A robot's thumb presses a pipette's plunger. A servo crank above moves it, and the thumb must always stay parallel to the crank. This part connects the two.

The crank's axis lies 22 mm behind and 40 mm above the thumb's pivot. Crank and thumb each carry a 4 mm pin at 13 mm radius. The crank's pin has a 3 mm long shoulder between the crank's face and its head.

Up to 1.2 N m comes from the crank, which swings through 110°. It starts 88° above the forward horizontal and ends 22° below it. The push on the plunger presses the link together.

Motion is slow, with many strokes a day, indoors and without lubrication rounds. One per robot, 150 a year.

To keep crank and thumb parallel, the link must be as long as the distance between their axes: √(22² + 40²) = 45.65 mm between eyes. An error would tilt the thumb against the crank.

The force peaks at the start of the swing, where the crank's effective lever is 6.7 mm: 1.2 / 0.0067 = 179 N. A flat strip carries that easily, so I laser-cut it from stainless 304, 2.5 mm thick. That leaves 0.5 mm of side play on the 3 mm shoulder.

The eyes are 9 mm across and reamed to 4.05 mm, since a laser-cut hole is too rough for a bearing. Between them the bar is 5 mm wide: 179 / (5 x 2.5) = 14 MPa. Overloaded, it would yield at about 2.6 kN, before it buckled. The pressure on the pins is 179 / (4.05 x 2.5) = 18 MPa. That is low for slow movement, but dry stainless 304 can gall on steel pins at this pressure. Both eyes therefore need grease when the robot is assembled, and wear should be checked in a life test without regreasing. Fillets of 3 mm join bar and eyes.

The part in build123d (millimetres):

```python
"""Thumb link, lying flat: the thumb's eye is on the origin, the crank's along +X.

THUMB_PIN and CRANK_AT are measured from an origin in the robot's hand, x forward and z up; only their distance counts here.
"""

from build123d import *

CUT = Mode.SUBTRACT
Z = Vector(0, 0, 1)
THUMB_PIN = Vector(123, 0, 18)
CRANK_AT = Vector(101, 0, 58)
LINK_T = 2.5
LINK_L = (CRANK_AT - THUMB_PIN).length


def facing(point, way):
    return Plane(point, z_dir=way).location


def rods(points, way, d, length, mode=Mode.ADD):
    with Locations(*(facing(Vector(p) + way * length / 2, way) for p in points)):
        Cylinder(d / 2, length, mode=mode)


def holes(points, way, d, depth):
    rods(points, way, d, depth, CUT)


with BuildPart() as link:
    with BuildSketch() as plan:
        SlotCenterPoint((LINK_L / 2, 0), (0, 0), 5)
        with Locations((0, 0), (LINK_L, 0)):
            Circle(4.5)
        fillet([v for v in plan.vertices() if abs(v.Y) > 1], 3)
    extrude(amount=LINK_T)
    holes([(0, 0), (LINK_L, 0)], Z, 4.05, LINK_T)

result = link.part
```
